This plate closes the top of a robot's steel pedestal and passes the robot's loads into the pedestal wall. Datum: the pedestal's axis and the plate's top face.

- Below: a round steel wall, 660 mm outside and 9.5 mm thick, on the same axis.
- Above: three steel pads, 100 mm radially by 104 mm, centred at radius 258 mm and at -90°, 30° and 150°.
- Each pad has two M16 threads right through, at radii 228 and 262 mm. They are cut with the pads in place, and the drill comes 13 mm below the datum face.
- Each pad pulls or presses with up to 21 kN, at a mean radius of 245 mm.
- Indoors; 120 a year.

The plate has to join to wall and pads for good, so it is S235, which welds easily, cut from 25.4 mm plate.

A foot's 21 kN acts 75 mm inside the wall's inner face at radius 320. If only a strip as wide as the pad carried it, the stress would be 21,000 x 75 / (104 x 25.4² / 6) = 141 MPa, below the 225 MPa yield of S235 at this thickness.

At 668 mm the disc stands 4 mm proud of the wall all round, a ledge for the weld. Under each pad a slot of 66 x 32 mm has its end centres on the two screws, at radii 228 and 262, so drill, tap and screw ends run into air. The pads cover the slots. There is also a 120 mm hole in the middle.

The model, in CadQuery:

```python
"""Top plate. z = 0 is the floor under the pedestal; the plate's top face, the datum, lies at z = 586."""

import cadquery as cq

BASE_FACE, BASE_HEADING = 608, -90
FEET = 3
FOOT_RADII = (228, 262)
TOP_PLATE_D = 668
TOP_PLATE_T = 25.4
PAD = (100, 104, 22)
TOP_PLATE_AT = BASE_FACE - PAD[2] - TOP_PLATE_T

result = (
    cq.Workplane("XY", origin=(0, 0, TOP_PLATE_AT))
    .circle(TOP_PLATE_D / 2)
    .circle(120 / 2)
    .polarArray(sum(FOOT_RADII) / 2, BASE_HEADING, 360, FEET)
    .slot2D(66, 32)
    .extrude(TOP_PLATE_T)
)
```
